- Visible strip along the side of a cart's deck, between two end pieces that wrap round the corners.
- End pieces: 2 mm steel, their edges 716 mm apart, outer faces flush with this one.
- Welded from behind to a horizontal pan 1.5 mm thick, its top 63 mm below the deck's top.
- Must hide the deck's edge up to its top. A laser scans beneath, so nothing may hang lower than 74 mm below the deck's top.
- Holds an optical data link with an M12 barrel and nut at mid-length, 38 mm below the deck's top.
- Bins and hands brush against it; painted white with its neighbours.
- 400 a year.

Only the corners of this band need rolling, so the straight run is a flat strip of its own: laser-cut DC01, no bends. It is 70 mm high, which covers the deck's edge and the pan and stays 4 mm above the scanner's limit.

Length is 714.8 mm, leaving a 0.6 mm seam at each end. That takes up the scatter of the rolled end pieces and gives an even line to dress after welding.

The 2 mm thickness matches those end pieces, so the faces come flush when all are clamped to one fixture. The data link needs just a 12.3 mm hole, with its nut behind.

Rims and ends are chamfered by 0.4 mm before welding, because hands meet them and paint thins on a sharp edge. Straight from the laser they would be square, with nothing taken off. Both faces get the chamfer, as the lower rim hangs 5.5 mm below the pan and fingers reach behind it.

The part in CadQuery (millimetres):

```python
"""Band side, lying flat: y is the height above the floor, with the deck's top at y = 378, and the outer face lies on z = 2."""

import cadquery as cq

BAND_Z = 308
DECK_Z = 378
BAND_T = 2
SEAM_X = 358
SEAM = 0.6
BUTTON_Z = 340
LINK_D = 12
EDGE_BREAK = 0.4  # on the cut edges that a hand meets

side = (
    cq.Workplane("XY")
    .moveTo(0, (BAND_Z + DECK_Z) / 2)
    .rect(2 * (SEAM_X - SEAM), DECK_Z - BAND_Z)
    .moveTo(0, BUTTON_Z)
    .circle((LINK_D + 0.3) / 2)
    .extrude(BAND_T)
    .edges("|X or |Y")
    .chamfer(EDGE_BREAK)  # rims and ends, on both faces
)

result = side
```
